A cast compartment in a robot's foot holds circuit boards and a battery. It needs a removable cover on top.

Positions are from the centre of the opening.

- Opening: 198 x 508 mm.
- Eight M6 threads in the rim, at x = -113 and 113, y = -268, -90, 90 and 268.
- A foam seal lies on the rim, 26 mm wide all round and 250 x 560 mm outside. Spacers at the screws hold the cover 4 mm above the casting.
- Side walls stand 306 mm either side of the centre, along y.
- IP67: hosing, and a metre of water, about 10 kPa on the cover.
- Service people open it with a hexagon key and may put tools down on it.
- 500 a year.

A flat sheet does it, because the seal and its spacers lie underneath and ask only for a plane. I cut it by laser from 3 mm mild steel, 250 x 560 mm with 12 mm corners, so it covers the whole foam frame and stays 26 mm clear of the side walls. Eight holes of 6.6 mm go over the M6 screws.

Water sets the thickness. With 10 kPa over the 226 mm between the two rows of screws, a 3 mm sheet sees about 43 MPa and sags about 0.7 mm in the middle, which does no harm. Folded edges would make it stiffer, but they would need a press brake and a wider rim.

The screws are at most 226 mm apart. Whether the foam stays tight midway between them is to be tested. The lid is painted dark grey.

The part in CadQuery (millimetres):

```python
"""Bay lid."""

import cadquery as cq

CLEAR = {3: 3.4, 4: 4.5, 5: 5.5, 6: 6.6, 8: 9, 10: 11, 12: 13.5, 14: 15.5, 16: 17.5, 20: 22, 24: 26}


def grid(xs, ys):
    return [(x, y) for x in xs for y in ys]


LID_SIZE = (250, 560)
LID_SCREWS = grid((-113, 113), (-268, -90, 90, 268))
SHEET = 3
corner = 12

result = (
    cq.Workplane("XY")
    .box(*LID_SIZE, SHEET, centered=(True, True, False))
    .edges("|Z")
    .fillet(corner)
    .cut(cq.Workplane("XY").pushPoints(LID_SCREWS).circle(CLEAR[6] / 2).extrude(SHEET))
)
```
